A servo motor's power receptacle stands above the housing on this piece, with the lead ends stowed underneath. Datum: the housing's flat top and the receptacle's axis, in mm.
- Housing: flat 60 wide.
- Four M3 screws, 27 apart in a square, run through receptacle and pedestal into the housing.
- Receptacle: flange 35 square, barrel 25.4 across and 4 deep below it, 23 high above it. Its rim may stand 45 above the housing.
- Inside: four leads of 2 mm, each looped so that the receptacle lifts 30 for fitting its pins; an earth lug on the housing, 11.5 to one side.
- Gaskets 1 thick above and below, to be squeezed by a fifth; the lower is 36.3 square, the upper has a 28.6 opening.
- Metal contact at both joints for earthing; IP67; 110 °C.
- 10,000 made each year.

Die-cast A380 gives a thin, conductive box with its holes already in it. The height is a balance: the loops want room, and the receptacle's rim may stand 45 mm up. With 21 mm of body the rim comes to 44.8 mm, and 18.5 mm remains under the 2.5 mm roof.

Both gaskets need a stop, or the screws would crush them. At the foot, a recess 0.8 mm deep takes the lower gasket, and the 1 mm rim round it stands on the housing. On the roof, a ring 28.3 mm across and 0.8 mm high fits inside the upper gasket and carries the receptacle's flange. So each 1 mm gasket is squeezed to 0.8, and each joint also conducts.

The foot is 38.4 mm square and tapers to 36.2 mm at the top for the die. Inside, 7.4 mm bosses round the screws run from the gasket up to the roof and press the gasket round each hole. The screw holes widen towards the foot, so their pins draw.

The part in CadQuery (millimetres):

```python
"""Power pedestal."""

import math
import cadquery as cq

PEDESTAL_BASE = 38.4
PEDESTAL_TOP = 36.2
PEDESTAL_H = 21
PEDESTAL_CORNER = 4
PEDESTAL_ROOM = 32.4
PEDESTAL_ROOF = 2.5
PEDESTAL_HOLE = 26
PEDESTAL_STOP = 28.3  # ring inside the upper gasket, on which the receptacle seats
PEDESTAL_DRAFT = 2.5  # inside
PEDESTAL_BOSS_D = 7.4
GASKET_W = 36.3
GASKET_CORNER = 3
GASKET_GAP = 0.8  # as squeezed
POWER = dict(flange=35, corner=4.5, t=3.2, holes=27, hole=3.2, thread=28.6, pitch=1.41, turns=10, neck=3.4, high=23, rim=26.4, bore=24.4, tail=25.4, deep=4, floor=6, pin=2.4, tip=20.7, cup=2, gasket=28.6)
M3_CLEAR = 3.4


def on_square(side):
    return [(u * side / 2, v * side / 2) for u, v in ((1, 1), (-1, 1), (-1, -1), (1, -1))]


def pedestal_room():
    """The rim round the gasket's recess stands on the housing, metal on metal."""
    recess = (
        cq.Workplane("XY")
        .box(GASKET_W + 0.1, GASKET_W + 0.1, GASKET_GAP, centered=(True, True, False))
        .edges("|Z")
        .fillet(GASKET_CORNER)
    )
    hollow = (
        cq.Sketch()
        .rect(PEDESTAL_ROOM, PEDESTAL_ROOM)
        .push(on_square(POWER["holes"]))
        .circle(PEDESTAL_BOSS_D / 2, mode="s")
        .reset()
        .circle(POWER["holes"] / math.sqrt(2), mode="i")
        .clean()
    )
    room = (
        cq.Workplane("XY")
        .placeSketch(hollow)
        .extrude(PEDESTAL_H - PEDESTAL_ROOF, taper=PEDESTAL_DRAFT)
        .union(recess)
        .faces(">Z")
        .edges()
        .fillet(0.8)
    )
    opening = cq.Solid.makeCone(
        PEDESTAL_HOLE / 2 + 0.15,
        PEDESTAL_HOLE / 2,
        PEDESTAL_ROOF + GASKET_GAP,
        pnt=cq.Vector(0, 0, PEDESTAL_H - PEDESTAL_ROOF),
    )
    screw = cq.Solid.makeCone(M3_CLEAR / 2 + 0.45, M3_CLEAR / 2 - 0.05, PEDESTAL_H)
    screws = (
        cq.Workplane("XY")
        .pushPoints(on_square(POWER["holes"]))
        .eachpoint(lambda loc: screw.moved(loc))
    )
    return room.union(cq.Workplane(obj=opening)).union(screws)


def pedestal_skin():
    outline = (
        cq.Sketch()
        .rect(PEDESTAL_BASE, PEDESTAL_BASE)
        .vertices()
        .fillet(PEDESTAL_CORNER)
    )
    draft = math.degrees(math.atan((PEDESTAL_BASE - PEDESTAL_TOP) / 2 / PEDESTAL_H))
    stop = cq.Workplane("XY").circle(PEDESTAL_STOP / 2).extrude(PEDESTAL_H + GASKET_GAP)
    return (
        cq.Workplane("XY")
        .placeSketch(outline)
        .extrude(PEDESTAL_H, taper=draft)
        .faces(">Z")
        .edges()
        .fillet(0.5)
        .union(stop)
    )


result = pedestal_skin().cut(pedestal_room())
```
